Two upright slots in a machine's column let the head's arms through. Below the arms one can see into the lift. Design a shutter that travels with the lift carriage, closes that view and looks dark from outside.

Measure from the middle of the carriage's lower edge at working height. The carriage moves 86.5 mm down and 3 mm up. Its front face has M3 threads at (±28, 7); keep clear of the screws beyond x ±44. The arms run forward from the carriage at x 74 to 84 on each side, with their lower edges at height 0.

The slots fill x 70 to 85 on each side and start at height -104. Their sheet's back is 8 mm ahead of the carriage, with screw heads 1.7 mm high on it. Fixed sills fill x 48 to 68 on each side, up to height -183. The housing's walls are at x ±98.8. The shutter may touch none of these. Yearly quantity: 300.

The shutter only has to block a view, so it is one flat sheet of 1.5 mm aluminium 5052-H32, laser cut and powder coated black. It hangs from the carriage without guides and stays 6.5 mm behind the slotted sheet.

It is 188 mm wide, which overlaps the slots' outer edges by 9 mm. The top edge runs 1 mm below the arms. The lower edge is at -110 mm: with the carriage raised 3 mm, it still reaches 3 mm below the slots' ends.

At the bottom of the travel that edge would strike the sills. A notch 138 mm wide and 14.5 mm high therefore clears them by 1 mm above and at the sides. The legs left beside it, x 69 to 94, still cover the slots.

A tab 76 mm wide rises 14 mm over the carriage's face and takes two M3 screws in 3.4 mm holes. It ends at x ±38, short of the carriage's other screws.

CAD program (build123d, mm):

```python
"""Slot shutter. It hangs from the carriage and closes the slots under the arms, touching nothing.

Drawn lying flat: y is the height over the carriage's lower edge, and z = 0 lies on the carriage's face."""

from build123d import *

DOWN = (0, 0, -1)
BELOW = (Align.CENTER, Align.CENTER, Align.MAX)
CUT, SIDES = Mode.SUBTRACT, (-1, 1)
CLEARANCE = {2.5: 2.7, 3: 3.4, 4: 4.5, 5: 5.5, 6: 6.6}


def pairs(x, *others):
    return [(side * x, other) for side in SIDES for other in others]


FOOT_H = 18
BASE_T = 12
BASE_TOP = FOOT_H + BASE_T
SHUTTER_W, SHUTTER_H, SHUTTER_T, SHUTTER_TAB, SHUTTER_SCREWS = 188, 109, 1.5, (76, 14), pairs(28, 7)
PLINTH_H = 36
SPIGOT_H = 2
SILL_W = 20
SILL_H = PLINTH_H - SPIGOT_H
SILL_TOP = BASE_TOP + SILL_H
UPRIGHT_X = 58
LIFT_DOWN = 86.5
CARRIAGE_Z = 247


def level(z, spots):
    return [(x, y, z) for x, y in spots]


def facing(way, points):
    return [Plane(point, z_dir=way).location for point in points]


def drilled(way, points, d, depth):
    with Locations(*facing(way, points)):
        Cylinder(d / 2, depth, align=BELOW, mode=CUT)


with BuildPart() as shutter:
    with BuildSketch() as outline:
        with Locations((0, -1)):
            Rectangle(SHUTTER_W, SHUTTER_H, align=(Align.CENTER, Align.MAX))
        Rectangle(SHUTTER_TAB[0], 2 * SHUTTER_TAB[1])
        with Locations((0, SILL_TOP + LIFT_DOWN + 1 - CARRIAGE_Z)):
            Rectangle(2 * UPRIGHT_X + SILL_W + 2, SHUTTER_H, align=(Align.CENTER, Align.MAX), mode=CUT)
        fillet(outline.vertices(), 1.5)
    extrude(amount=SHUTTER_T)
    drilled(DOWN, level(0, SHUTTER_SCREWS), CLEARANCE[3], SHUTTER_T)

result = shutter.part
```
